The back of a spraying robot's cabinet needs a cover that comes off for the battery; 20 a year. Seen from behind, x runs right from the middle and z up from the floor. Posts with M4 slot nuts stand at x = ±168. The cover hides the side panels' edges at x = ±180, ends under the deck at z = 673 and stays above the floor plate at z = 169.

It carries a battery switch with a 22 mm barrel at (115, 345), two M18 distance sensors at (±125, 250) and a grommet for a 14 mm hole at (80, 430). The tray's 8 mm drain hose runs out through this grommet and down through another in the rear bumper, where it ends. A fitted drain cock stands through it at x = -125: body 18 mm square about z = 463, handle 24 mm long and up to z = 477. The translucent tank's level must show between two straps, x = -95 to -15, above a tray wall at z = 523 and below a rail at z = 653. Water and pesticide run down it.

A flat sheet is enough, since the posts give it its stiffness: 5052-H32, 2 mm, laser cut and powder coated. It is 360 mm wide and reaches from z = 172 to 673. Six M4 screws, three to a post at z = 215, 430 and 651, hold it, so the battery is reached with one key.

The cock stays on the tank when the panel comes off. Its hole is therefore 36 mm, centred at z = 466, and passes over body and handle in either position.

The sight slot is upright, 12 mm wide and 124 long, from z = 526 to 650. That just fits between tray wall and rail, in the middle of the gap between the straps.

Bare, the sheet lets the water and pesticide that run down it into the battery's bay, through the slot and through the cock's hole round its 13 mm pipe. Once it is coated, two pieces are therefore bonded on from outside with MS polymer sealant: a clear PET strip 144 x 32 x 1 mm over the slot, with 10 mm of land all round, and an arch of 5 mm EPDM sheet over the cock's hole and centred on it, 40 mm wide inside and 60 outside, with legs down to z = 440. The EPDM is primed first, since sealant holds badly on it bare. Both pieces stay on the panel when it comes off: the arch stands 2 mm clear of the hole's edge, so it passes over the cock too. The program draws the sheet alone. The hole ends at z = 448, so what runs down the panel is led past it. A slit rubber disc wouldn't close round the pipe, since the cock's body starts 5 mm outside the panel and would hold the flaps open. Under the arch the hole stays open, so no water jet may be aimed at it.

Switch and sensors get holes 0.3 mm over their threads. All stay on the panel, so their leads need slack or plugs. The drain hose stays on the tray: its lower end is first drawn up out of the bumper by hand, and the panel then slides off along it.

CAD program (CadQuery, mm):

```python
"""Rear panel."""

import cadquery as cq

CLEAR = {3: 3.4, 4: 4.5, 5: 5.5, 6: 6.6, 8: 9}  # clearance holes by thread
DRAIN_WAY = (-80, 245)
DRAIN_HOSE_Z = 430
GROMMETS = {  # hole, bore, sheet
    "Drain grommet": (14, 8.4, 2),
}
CELL = 20
CAB_HALF = 180
SKIRT_Z = 172
DECK_Z = 676
PANEL_T = 2
DECK_T = 3
POST_X = CAB_HALF - PANEL_T - CELL / 2
FRAME_TOP = DECK_Z - DECK_T
SIDE_RAIL_ZS = (477, 620)
REAR_SCREWS = [(s * POST_X, z) for s in (-1, 1) for z in (215, 430, 651)]
RANGE_SENSORS, RANGE_THREAD, SIGHT_SLOT, SIGHT_Z, COCK_HOLE = [(x, 250) for x in (125, -125)], 18, (124, 12), 588, 36  # in the rear panel
TRAY_Z = SIDE_RAIL_ZS[0] + CELL / 2
TANK_OUTLET = (125, 138)
COCK_DROP = 22
STRAP_XS = (5, 105)
ISOLATOR_AT = (-115, 345)


def middle(span):
    return (span[0] + span[1]) / 2


def panel(width, zs, screws):
    """A flat cover; its own y is the height above the floor."""
    return (
        cq.Workplane("XY", origin=(0, zs[0], 0))
        .box(width, zs[1] - zs[0], PANEL_T, centered=(True, False, False))
        .faces(">Z").workplane(origin=(0, 0, 0))
        .pushPoints(screws).hole(CLEAR[4])
    )


def make_rear_panel():
    """Seen from behind, so its own x is the robot's -x. The tank's level shows in the slot. After coating, a clear strip is bonded
    over the slot and a rubber arch over the cock's hole, against what runs down the panel"""
    return (
        panel(2 * CAB_HALF, (SKIRT_Z, FRAME_TOP), REAR_SCREWS)
        .pushPoints([(-ISOLATOR_AT[0], ISOLATOR_AT[1])]).hole(22.3)
        .pushPoints(RANGE_SENSORS).hole(RANGE_THREAD + 0.3)
        .pushPoints([(-TANK_OUTLET[0], TRAY_Z - COCK_DROP + 1)]).hole(COCK_HOLE)
        .pushPoints([(-DRAIN_WAY[0], DRAIN_HOSE_Z)]).hole(GROMMETS["Drain grommet"][0])
        .pushPoints([(-middle(STRAP_XS), SIGHT_Z)]).slot2D(*SIGHT_SLOT, angle=90).cutThruAll()
    )


result = make_rear_panel()
```
